- Hollow shaft of a robot wrist's motor, 3,030 rpm. A Ø12 cable sleeve runs through it.
- Datum: the front bearing's motor-side face; plus is toward the brake.
- Gear cam: Ø16 bore, -23.5 to -17.5, pressed on from the minus end.
- Seal lips: Ø16 shaft at -25.2, Ø17 at -7.1.
- Bearings 17 x 26 x 5: -5 to 0, and 18 to 23. Preload 75 N.
- Rotor: Ø26 bore, 3 to 15, bonded.
- Brake stack on Ø16: rests at 27, held by a circlip at 37.3 to 38.3, pressed apart by 96 N. Its washers have 2.8 mm tabs, reaching in to 7.4 mm from the axis, that must not turn on the shaft.
- A fixed part begins at 41. At the minus end, the output flange's floor lies at -27.
- Brake torque: up to 0.35 N m.
- 4,500 a year.

Seals, press fits and a thin wall ask for steel, so the shaft is turned and bored from 42CrMo4 bar, and its seats are ground. A Ø13 bore leaves 0.5 mm round the sleeve.

The cam and the front bearing have to reach their seats without scraping the surfaces that the seals run on. The seal tracks therefore lie 0.05 mm under nominal radius, while the bearing seats stand 0.006 over and the cam's seat 0.015. Cam and front bearing pass the tracks freely and tighten only at home.

The rotor sits on a Ø25.94 drum and stops on a Ø29 collar, which sets the bar's size. The brake stack rests on the step from Ø17 to Ø16.

A 3 mm keyway, 0.8 deep, takes the washers' tabs. Below it only 0.7 mm of wall is left, but 0.35 N m makes just 350 / (2 × 147 × 0.7) = 1.7 MPa of shear there. The shaft runs from -26.5 to 40.2, clear of the flange's floor and of the fixed part.

The model, in CadQuery:

```python
"""Small motor shaft. Its axis is z, with the brake above; the brief's datum lies at z = -19."""

import math
import cadquery as cq

EDGE = 0.4  # lead-in chamfers
FIT = 0.02
TRACK_UNDER = 0.05  # the seals' tracks lie under the press seats, so that cam and bearing pass without touching them
SEAT_OVER, CAM_OVER = 0.006, 0.015  # press of the motor shaft in its bearings and in the gear's cam, on the radius
GEAR_PILOT = 1.5
STAR_AT = 7
WASHER_T = 1
KEYWAY = 3
KEYWAY_DEEP = 0.8
HUB_TOP = 16.3
SHAFT_END = 19.2

# Sizes of the joint
gear_face = -44.5
spline_h = 6
ring_h = 15.1
brim = 2.4
plate = 2
stack = 8
winding = 4
rotor_bore = 13
shaft_r = 8.5
seat_r = 8
bore_r = 6.5
bearing_w = 5
seal_w = 3
deck = 2
clip = (7.6, 1)  # groove radius, thickness

shoulder = gear_face + spline_h + ring_h + brim + plate
stack_top = shoulder + 1 + winding + stack
rear = stack_top + winding + 1


def broken(outline):
    """The corners of a turned outline; a third number chamfers that corner."""
    points = []
    for k, (r, z, *size) in enumerate(outline):
        if not size:
            points.append((r, z))
            continue
        for other in (outline[k - 1], outline[(k + 1) % len(outline)]):
            share = size[0] / math.dist((r, z), other[:2])
            points.append((r + share * (other[0] - r), z + share * (other[1] - z)))
    return points


def ring(inner, outer, low, high):
    return cq.Workplane("XY", origin=(0, 0, low)).circle(outer).circle(inner).extrude(high - low)


seal_floor = gear_face + GEAR_PILOT - seal_w
rotor_low, rotor_high = stack_top - stack - 2, stack_top + 2
cam_low, cam_high = gear_face + 2, gear_face + 2 + spline_h

# The wave spring presses the encoder's hub against the circlip, and that against the groove's upper flank.
clip_groove = deck + HUB_TOP - 0.1, deck + HUB_TOP + clip[1]
ledge = deck + STAR_AT - WASHER_T

low, high = seal_floor + 0.5, deck + SHAFT_END
step, seat = shaft_r + 1.3, shaft_r + SEAT_OVER
outline = [
    (seat_r + CAM_OVER, low, EDGE),
    (seat_r + CAM_OVER, cam_high),
    (seat, cam_high, 0.2),
    (seat, shoulder),
    (step, shoulder),
    (step, rotor_low - 1.5),
    (rotor_bore + 1.5, rotor_low - 1.5),
    (rotor_bore + 1.5, rotor_low),
    (rotor_bore - 0.03, rotor_low),
    (rotor_bore - 0.03, rotor_high, EDGE),
    (step, rotor_high),
    (step, rear),
    (seat, rear),
    (seat, ledge, 0.1),
    (seat_r - FIT, ledge),
    (seat_r - FIT, high, EDGE),
    (bore_r, high, 0.3),
    (bore_r, low, 0.3),
]

# Radius, low end and high end.
seal_tracks = (
    (seat_r - TRACK_UNDER, low, cam_low),
    (shaft_r - TRACK_UNDER, cam_high, shoulder - bearing_w),
)

piece = cq.Workplane("XZ").polyline(broken(outline)).close().revolve(360, (0, 0, 0), (0, 1, 0))
for track_r, track_low, track_high in seal_tracks:
    piece = piece.cut(ring(track_r, track_r + 1, track_low, track_high))
piece = piece.cut(ring(clip[0], shaft_r, *clip_groove))

# for the tabs of the friction washers
long = high - ledge
keyway = (
    cq.Workplane("YZ", origin=(seat_r - KEYWAY_DEEP, 0, ledge + long / 2))
    .slot2D(long + KEYWAY, KEYWAY, 90)
    .extrude(2)
)

result = piece.cut(keyway)
```
